- Job: hangs under the rotating column of an industrial robot and pushes a sliding stop along near each end of the column's travel, and into a damper when the column over-travels.
- Seat: a machined pad on the column's underside, 204 mm along the arc and 54 mm across, centred on radius 334 mm. All heights below are measured down from it.
- The stop's horn is 32 mm wide with round ends, runs on the same radius, and its top is 101 mm down.
- A fixed cover lies 131 mm down and must not be touched. Its Ø16 screw heads stand on radii 298 and 370 mm, and their tops are 121 mm down.
- A fixed Ø18 post stands on radius 296 mm and rises into the finger's path.
- Load: 100 kN along the arc, from either side, in a crash.
- One per robot, 400 a year.

A crash load from either side calls for a symmetrical blade on a wide foot.

- The blade reaches 128 mm down. It overlaps the horn by 27 mm and passes 3 mm above the cover.
- It is 50 mm thick, so it clears the post by 4 mm. Its tip passes between the cover's screw heads, 3 mm from the inner row and 1.7 mm from the outer, so it can't be thicker.
- The blade is 90 mm wide at the foot and 60 mm at the tip, because the moment grows toward the foot. There it is 100 kN × 81 mm = 8.1 kNm, or 120 MPa. S355 is enough.
- Radii of 8 mm ease the corners at root and tip, so the flat flank meets 19 mm of the horn's height.
- The foot is 200 × 30 mm with two holes for M20 screws 150 mm apart. The tilting moment puts about 62 kN on the worse screw.
- A reamed Ø20 hole between them takes a pin for the shear that the screws' friction does not hold.

The outline is constant through the thickness, so it is cut from 50 mm plate. Only the seat, flanks, holes and the faces under the screw heads need milling.

CAD program (build123d, mm):

```python
"""Stop finger."""

import math
from typing import NamedTuple
from build123d import *

CUT = Mode.SUBTRACT
Y = Plane((0, 0, 0), (0, 0, 1), (0, 1, 0))  # sketches on it are in (z, x)
Z = Plane.XY
UP = (0, 0, 1)


def polar(r, angle, about=(0, 0)):
    return (about[0] + r * math.cos(math.radians(angle)), about[1] + r * math.sin(math.radians(angle)))


def circle_of(r, count, start=0, about=(0, 0)):
    return [polar(r, start + 360 * k / count, about) for k in range(count)]


METRIC = {3: (0.5, 3.4, 5.5, 2.5), 6: (1, 6.6, 10, 5), 8: (1.25, 9, 13, 6), 10: (1.5, 11, 16, 8), 12: (1.75, 13.5, 18, 10), 16: (2, 17.5, 24, 14), 20: (2.5, 22, 30, 17)}


class Holes(NamedTuple):
    """Holes in the face at `level` above the plane `on`; `way` is the side that the face looks to. A tapped hole has d at its thread's size."""
    on: Plane
    level: float
    way: int
    at: list
    d: float
    depth: float
    thread: float = 0
    pitch: float = 0
    reamed: bool = False
    sink: float = 0

    def places(self, lift=0.0):
        return [self.on.location * Pos(u, v, self.level + self.way * lift) * Rot(0 if self.way > 0 else 180, 0, 0) for u, v in self.at]

    @property
    def drill(self):
        return round(self.d - self.pitch + 0.001, 1)


def clear(on, level, way, at, size, depth):
    return Holes(on, level, way, at, METRIC[size][1], depth)


def dowelled(on, level, way, at, d, depth):
    return Holes(on, level, way, at, d, depth, reamed=True)


class Reducer(NamedTuple):
    """Two-stage cycloidal reducer. z = 0 is the case's mounting face; the carrier looks to +z."""
    flange: tuple  # diameter, height
    nose: tuple  # diameter, height
    pilot: tuple  # diameter, depth
    carrier: tuple  # diameter, height of its face
    case_screw: int
    case_holes: list
    carrier_screw: int
    carrier_holes: list
    grip: float  # depth of the carrier's threads; 0: bolts pass through it
    input_d: float
    discs: tuple  # where its two cycloid discs begin and end
    rating: float  # the torque that it is rated to run with, N m
    kg: float


MAIN = Reducer((572, 95), (480, 132), (470, 40), (390, 153), 20, circle_of(265, 20), 20, circle_of(160, 18), 36, 56, (3, 82), 12760, 240)
PEDESTAL_TOP = 400
STOP_R = 334
A1_FACE = PEDESTAL_TOP + MAIN.carrier[1]
FINGER_SEAT, FINGER, FINGER_FOOT, FINGER_SCREW = A1_FACE - 7, (50, 128, 90, 60), (200, 30), 75  # pushes the trailing stop: thickness, length, width at root and tip


def section_of(profile):
    """A closed outline of (radius, height) or (radius, height, corner radius) points."""
    face = Face(Wire.make_polygon([(p[0], 0, p[1]) for p in profile]))
    for r, z, corner in (p for p in profile if len(p) == 3):
        face = face.fillet_2d(corner, [min(face.vertices(), key=lambda v: math.hypot(v.X - r, v.Z - z))])
    return face


def drill(*patterns):
    """Drills, and taps at the major diameter, each pattern; the drill's point is 118 degrees."""
    for h in patterns:
        r = h.drill / 2
        thread = [(h.d / 2, 0), (h.d / 2, -h.thread), (r, -h.thread)] if h.thread else [(r, 0)]
        mouth = [(h.sink / 2, 0), (h.d / 2, (h.d - h.sink) / 2)] if h.sink else thread[:1]
        tool = Solid.revolve(section_of([(0, 0), *mouth, *thread[1:], (r, -h.depth), (0, -h.depth - 0.6 * r)]), 360, Axis.Z)
        add([tool.moved(place) for place in h.places()], mode=CUT)


FINGER_DOWEL = dowelled(Z, FINGER_SEAT, -1, [(-STOP_R, 0)], 20, 20)
FINGER_DRILLING = [clear(Y, 0, 1, [(FINGER[0] / 2, s * FINGER_SCREW) for s in (-1, 1)], 20, FINGER_FOOT[1] + 3), dowelled(Y, 0, 1, [(FINGER[0] / 2, 0)], FINGER_DOWEL.d, FINGER_DOWEL.depth + 2)]


def finger_outline(seat=0.0):
    """A blade on a foot; y = 0 is its seat on the column."""
    (_, length, root, tip), (foot, sole) = FINGER, FINGER_FOOT
    side = [(foot / 2, seat), (foot / 2, -sole), (root / 2, -sole), (tip / 2, 36 - length), (tip / 2, -length)]
    with BuildSketch(mode=Mode.PRIVATE) as outline:
        Polygon(*side[::-1], *((-x, y) for x, y in side), align=None)
        fillet(vertices().filter_by_position(Axis.Y, -length - 1, -1), 8)
    return outline.sketch.face()


with BuildPart() as finger:
    extrude(finger_outline(), FINGER[0], dir=UP)
    drill(*FINGER_DRILLING)

result = finger.part
```
